- Job: hold the lower and upper nose panels of an unmanned helicopter in shape, halfway along the nose.
- Datum: centre plane and ground; half-width / height in mm.
- Skin corners outside: 220/505, 331/701, 341/851, 220/959, 0/1,007. Panels are up to 1.9 thick. Lower and upper meet at 331/702; the upper one is in two halves, which meet on the centre plane.
- Two frame rails run through lengthwise: 25.4 wide, centred at 90, tops at 593. They are already welded in, so the part comes from above.
- A cross tube behind it takes two M6 bolts at 30/580.4.
- Cables pass within 180 of the centre, from 690 to 895 high.
- M5 panel screws go in from outside only.
- Load: rotor wash, about 180 N/m².
- Needed: 30 a year.

This is a ring that follows the skin, with everything inside left free for cables. I cut it from 1.21 mm 5052-H32 by laser and fold it on the brake, since 30 a year don't pay for a press tool.

The edge runs 11 mm inside the skin. Six tabs, three a side, fold aft onto the panels' slopes: one for the lower panel and two for the upper. Each has a 6.4 mm hole for a pressed-in M5 nut.

Two notches, 34 mm wide and open at the bottom, let the sheet drop over the rails with about 4 mm to spare on each side. The window is 540 mm wide and reaches from 630 to 915 mm high. It leaves a ring at least 30 mm wide, narrowest above the rails. Two 6.6 mm holes fix it to the cross tube.

The model, in FreeCAD:

```python
"""Cheek former. The sheet lies flat, its front face on z = 0: x is to the right, y the height over the ground, and z points aft. The hull's points have x aft, y to the right and z up."""

import math
import FreeCAD as App
import Part
from FreeCAD import Vector

SIDES = (1, -1)
SKIN = dict(chin=1.7, hood=1.9)  # walls of the formed panels: the deeper the draw, the thicker
BELLY_Z = 505
CHINE_FORE, CHINE_AFT, NOTCH = (-910, 450, 711), (420, 450, 746), (1150, 325, 1165)
CHEEK, NOSE_CORNER, NOSE_TIP = (-1145, 388, 905), (-1640, 215, 692), (-1760, 0, 689)
KNEE_TOP, KNEE_FOOT = (1355, 276, 968), (1660, 197, 618)
HULL = [
    ((0, 0, BELLY_Z), (100, 0, BELLY_Z), (0, 100, BELLY_Z)),  # belly
    (CHINE_FORE, CHINE_AFT, (420, 280, BELLY_Z)),  # bilge
    (CHINE_FORE, CHINE_AFT, NOTCH),  # side
    (CHINE_AFT, NOTCH, KNEE_FOOT),  # quarter
    (CHINE_FORE, CHEEK, NOSE_CORNER),  # cheek
    (CHINE_FORE, NOSE_CORNER, (-1620, 115, BELLY_Z)),  # jaw
    (NOSE_TIP, NOSE_CORNER, (-1690, 0, BELLY_Z)),  # chin
    (NOSE_TIP, NOSE_CORNER, (-1680, 0, 845)),  # snout
    (CHEEK, (-1620, 221, 715), (-1665, 50, 835)),  # nose bevel
    ((-1680, 0, 845), (-1185, 0, 1045), (-1185, 250, 990)),  # bonnet
    (NOTCH, KNEE_TOP, (1180, 0, 1175)),  # back
    ((1000, 0, BELLY_Z), (1700, 0, 571), (1000, 250, 516)),  # keel
    ((1050, 318, 566), KNEE_FOOT, (1050, 240, 520))]  # keel bevel


def oblong(x0, x1, y0, y1):
    return [(x0, y0), (x1, y0), (x1, y1), (x0, y1)]


def slab(corners, thickness, radius=0):
    """A plate within corners (x, y), its upright edges rounded to the radius."""
    points = [Vector(x, y, 0) for x, y in corners]
    plate = Part.Face(Part.makePolygon(points + points[:1])).extrude(Vector(0, 0, thickness))
    if radius:
        plate = plate.makeFillet(radius, [e for e in plate.Edges if e.BoundBox.ZLength > thickness / 2])
    return plate


def facet(corners, side=1):
    """A point and the outward normal of the plane through three corners, on the right (1) or left (-1) side."""
    a, b, c = (Vector(x, side * y, z) for x, y, z in corners)
    normal = (b - a).cross(c - a).normalize()
    return a, normal if normal.dot(a - Vector(0, 0, 800)) > 0 else normal * -1


TUBE, DEEP = 25.4, 50.8
LOW_Z = 555
UNDER_Z = LOW_Z - TUBE / 2
RAIL_Y, RAIL_TOP, TIE_X = 90, UNDER_Z + DEEP, -1278
BOW_Y = 60
FORMER = 1.21
FORMER_BEND, FORMER_INSET, TAB_WIDE, CLINCH_HOLE = 2.5, 11, 32, 6.4
TAB_REACH = 22
JOWL, JAW, BONNET = HULL[4], HULL[5], HULL[9]
FORMER_X = TIE_X - FORMER  # front face
TABS = [(JAW, 674, "chin"), (BONNET, 70, "hood"), (JOWL, 735, "hood")]  # facet, its height on a side facet or its y on the others, panel


def tab_fold(x, tab, side):
    """The tab that is folded aft to lie on its facet, with its root in the web."""
    corners, where, zone = tab
    origin, n = facet(corners, side)
    outer = FORMER_BEND + FORMER
    level = n.dot(origin) - SKIN[zone] - outer - n.x * (x + outer)
    if abs(n.y) > abs(n.z):
        y, z = (level - n.z * where) / n.y, where
    else:
        y, z = side * where, (level - n.y * side * where) / n.z
    angle = math.degrees(math.acos(-n.x))

    # x runs outward from the fold, y along it
    root = Part.makeBox(0.8 * TAB_WIDE, TAB_WIDE, FORMER, Vector(-0.8 * TAB_WIDE, -TAB_WIDE / 2, 0))
    centre, axis = Vector(0, 0, outer), Vector(0, -1, 0)
    section = Part.Face(Part.makePolygon([
        Vector(0, -TAB_WIDE / 2, 0), Vector(0, TAB_WIDE / 2, 0),
        Vector(0, TAB_WIDE / 2, FORMER), Vector(0, -TAB_WIDE / 2, FORMER),
        Vector(0, -TAB_WIDE / 2, 0)]))
    bend = section.revolve(centre, axis, angle)
    leg = Part.makeBox(TAB_REACH + 11, TAB_WIDE, FORMER, Vector(0, -TAB_WIDE / 2, 0))
    leg = leg.cut(Part.makeCylinder(CLINCH_HOLE / 2, FORMER, Vector(TAB_REACH, 0, 0)))
    leg.rotate(centre, axis, angle)

    place = App.Placement(Vector(y, z, 0), App.Rotation(Vector(0, 0, 1), math.degrees(math.atan2(n.z, n.y))))
    return root.multiFuse([bend, leg]).transformed(place.toMatrix())


def cross_section(facets, x, window):
    """What is left of a window (y, z) inside the facets at x."""
    corners = [Vector(x, *p) for p in window]
    for origin, normal in (facet(f, s) for f in facets for s in SIDES):
        kept = []
        for a, b in zip(corners, [*corners[1:], corners[0]]):
            p, q = ((c - origin).dot(normal) + FORMER_INSET for c in (a, b))
            if p <= 1e-9:
                kept.append(a)
            if p * q < -1e-6:
                kept.append(a + (b - a) * (p / (p - q)))
        corners = kept
    return [(c.y, c.z) for c in corners]


WHOLE = oblong(-600, 600, 400, 1700)
TIE_BOLTS = [(s * BOW_Y / 2, RAIL_TOP - TUBE / 2, 6.6) for s in SIDES]
RAIL_NOTCHES = [oblong(s * RAIL_Y - 17, s * RAIL_Y + 17, 400, RAIL_TOP + 4) for s in SIDES]
WINDOW = [(-215, 630), (215, 630), (270, 720), (270, 850), (140, 915), (-140, 915), (-270, 850), (-270, 720)]

web = slab(cross_section(HULL, FORMER_X, WHOLE), FORMER)
for notch in RAIL_NOTCHES:
    web = web.cut(slab(notch, FORMER, 4))
web = web.cut(slab(WINDOW, FORMER, 20))
for x, y, d in TIE_BOLTS:
    web = web.cut(Part.makeCylinder(d / 2, FORMER, Vector(x, y, 0)))

result = web.multiFuse([tab_fold(FORMER_X, tab, side) for tab in TABS for side in SIDES]).removeSplitter()
Part.show(result)
```
